A person with no leg on one side stands on the seat bone, inside a prosthetic socket, and this pad spreads that load. Measured from the hip axis, x outboard and y back, the bone presses at x = -28, y = 86 with 1,050 N. The pad lies on a flat lined floor, between x = -70 and 41 and between y = 35 and 160. The front wall stands askew: its limit of y = 35 holds at the inboard end, and runs back to about 53 at the outboard end. The back wall closes in too: its limit of y = 160 holds at the inboard end, and comes forward to about 146 at the outboard end. The outboard back corner is rounded to about 50 mm. The bowl's wall curves up round that floor, and at floor level takes about 8 mm off the front, back and outboard sides. The bone's lowest point needs 12 mm of padding under it. Skin pressure should stay below 200 kPa. Sweat must not soak in. Make 100 a year.

Pressure sets the plan. The pad covers about 10,500 mm², so 1,050 N gives 100 kPa on average, and about 140 kPa on the smaller underside. Closed-cell foam of 35 Shore A doesn't take up sweat, and it mills from a slab without a mould.

It is 19 mm high, with a dish of 80 mm radius cut 7 mm deep where the bone presses. That leaves the 12 mm asked for, and the foam round the dish takes a share of the load. The skin pressure hangs on that share. The dish is 65 mm across, about 3,370 mm², and carries about 675 N at 200 kPa, so the foam round it must take at least 375 N. The average of 100 kPa doesn't prove that, and the pressure peaks under the bone. The 200 kPa limit is therefore still open: it must be measured with a pressure-sensing sheet at the fitting, before the wearer takes the leg home. A 9 mm bevel round the underside lets the pad sit down on the floor; a square edge would ride up on the curve of the bowl. The top edge is rounded to 6 mm against the skin. The underside is milled first, and the dish is then cut in rings from above.

CAD program (build123d, mm):

```python
"""Seat pad. Closed-cell foam of 35 Shore A, bevelled to lie in the bowl and dished for the ischium.
x and y are measured from the hip axis, z from the floor under the pad."""

from cmath import phase, rect
from math import asin, atan2, cos, hypot, pi, sin
from build123d import *

SEAT_PAD = [(-68, 37, 15), (39, 55, 18), (39, 144, 48), (-68, 158, 25)]  # corners and their radii
SEAT_PAD_H, SEAT_PAD_BEVEL, SEAT_PAD_EDGE = 19, 9, 6
ISCHIUM, DISH_R, DISH_DEPTH = (-28, 86), 80, 7


def outline(points, plane=Plane.XY):
    """A face through (x, y) corners; (x, y, r) is reached by an arc, which turns left if r is positive."""
    with BuildSketch(plane) as sketch:
        with BuildLine():
            for a, b in zip(points, points[1:] + points[:1]):
                if len(b) > 2:
                    RadiusArc(a[:2], b[:2], -b[2])
                elif hypot(b[0] - a[0], b[1] - a[1]) > 1e-6:
                    Line(a[:2], b[:2])
        make_face()
    return sketch.sketch.face()


def belt(*wheels):
    """Corners of a belt laid anticlockwise round circles (x, y, r); r = 0 is a sharp corner, a negative r a hollow one."""
    spans = []
    for (x0, y0, r0), (x1, y1, r1) in zip(wheels, wheels[1:] + wheels[:1]):
        way = atan2(y1 - y0, x1 - x0) - asin((r1 - r0) / hypot(x1 - x0, y1 - y0))
        spans.append((way, (x0 + r0 * sin(way), y0 - r0 * cos(way)), (x1 + r1 * sin(way), y1 - r1 * cos(way))))
    points = []
    for (x, y, r), (before, _, arrive), (after, leave, _) in zip(wheels, spans[-1:] + spans, spans):
        points.append(arrive)
        if r:
            turn = (after - before) % (2 * pi) - (2 * pi if r < 0 else 0)
            if abs(turn) > 3:
                points.append((x + r * sin(before + turn / 2), y - r * cos(before + turn / 2), r))
            points.append((*leave, r))
    return points


def rounded(*corners):
    """Corners of an anticlockwise polygon in which each (x, y, r) is filleted."""
    wheels = []
    for a, b, c in zip(corners[-1:] + corners, corners, corners[1:] + corners[:1]):
        here, r = complex(*b[:2]), b[2] if len(b) > 2 else 0
        arrive = here - complex(*a[:2])
        turn = phase((complex(*c[:2]) - here) / arrive)
        r = r if turn > 0 else -r
        centre = here + rect(r / cos(turn / 2), phase(arrive) + turn / 2 + pi / 2)
        wheels.append((centre.real, centre.imag, r))
    return belt(*wheels)


with BuildPart() as part:
    extrude(outline(rounded(*SEAT_PAD)), amount=SEAT_PAD_H)
    chamfer(part.faces().sort_by(Axis.Z)[0].edges(), SEAT_PAD_BEVEL)
    fillet(part.faces().sort_by(Axis.Z)[-1].edges(), SEAT_PAD_EDGE)
    with Locations((*ISCHIUM, SEAT_PAD_H - DISH_DEPTH + DISH_R)):
        Sphere(DISH_R, rotation=(90, 0, 0), mode=Mode.SUBTRACT)

result = part.part
```
